This part passes drive from a gearmotor's shaft to a wheel adapter on a small rover. All distances are along the axis from the gearbox's face.

The shaft is 6 mm across and ends at 22 mm. From 10 mm outward it has a flat that leaves 5.4 mm. The gearbox's boss and a retaining ring reach 7.3 mm. The adapter has a hexagon socket, 12.1 mm across flats and 13.5 mm across its rounded corners, which opens at 25 mm and ends at 30 mm. An M4 screw comes in through the adapter along the axis, with its tip at 23.8 mm, and must pull the adapter tight against our part.

Peak torque is 3.13 N·m in both directions, and a step puts 190 N across the axis at 27 mm. It must come off with hand tools. Yearly need: 400.

The part is round at one end and hexagonal at the other, with threads in three places, so free-cutting brass C360 suits it. It is turned from bar and reamed, then the hexagon is milled and the cross holes are tapped.

It runs from 13 to 30 mm, clear of the retaining ring and seated on the socket's floor. The bore takes 9 mm of shaft and stops 1.5 mm short of the hexagon, which therefore has only the M4 thread through it. The axial screw gets 6.2 mm of that thread.

The hexagon is 12 mm across flats and 6 mm long. Its corners are turned down to 13.2 mm, because sharp ones would reach 13.9 mm and foul the socket's rounded corners.

Two M4 set screws grip the shaft, one on the flat and one square to it. The 16 mm body gives each 5 mm of wall, so a 5 mm screw ends about flush. At the shaft's surface the peak torque is 3.13 / 0.003 = 1,040 N. Whether the screws hold that through reversals has to be tested.

The model, in CadQuery:

```python
"""Coupler. Its inner end lies on z = 0, 13 mm from the gearbox's face, and +z points outward."""

import math
import cadquery as cq

SHAFT_D = 6
COUPLER_D, COUPLER_L, COUPLER_BORE_L = 16, 17, 9.5
COUPLER_AF, COUPLER_HEX, COUPLER_CORNERS = 12, 6, 13.2  # its corners are turned off to clear the milled socket's
SET_SCREW_Z = 4.5
LEAD_IN = 0.5


def tan(degrees):
    return math.tan(math.radians(degrees))


body = cq.Workplane("XY").circle(COUPLER_D / 2).extrude(COUPLER_L - COUPLER_HEX).faces("<Z").chamfer(LEAD_IN)

hex_plane = cq.Workplane("XY").workplane(offset=COUPLER_L - COUPLER_HEX)
hexagon = hex_plane.polygon(6, COUPLER_AF / math.cos(math.radians(30))).extrude(COUPLER_HEX)
hex_end = (
    hex_plane.circle(COUPLER_CORNERS / 2)
    .extrude(COUPLER_HEX)
    .faces(">Z")
    .chamfer(LEAD_IN)
    .intersect(hexagon)
)

# bore for the 6 D shaft, with its lead-in and drill point, then M4
r = SHAFT_D / 2
bore = (
    cq.Workplane("XZ")
    .polyline([
        (0, 0),
        (r + LEAD_IN, 0),
        (r, LEAD_IN),
        (r, COUPLER_BORE_L),
        (2, COUPLER_BORE_L + (r - 2) / tan(59)),
        (2, COUPLER_L),
        (0, COUPLER_L),
    ])
    .close()
    .revolve(360, (0, 0, 0), (0, 1, 0))
)

# M4 set screws, on the flat and square to it
screw_y = cq.Workplane("XZ", origin=(0, 0, SET_SCREW_Z)).circle(2).extrude(-COUPLER_D)
screw_x = cq.Workplane("YZ", origin=(0, 0, SET_SCREW_Z)).circle(2).extrude(COUPLER_D)

result = body.union(hex_end).cut(bore).cut(screw_y).cut(screw_x)
```
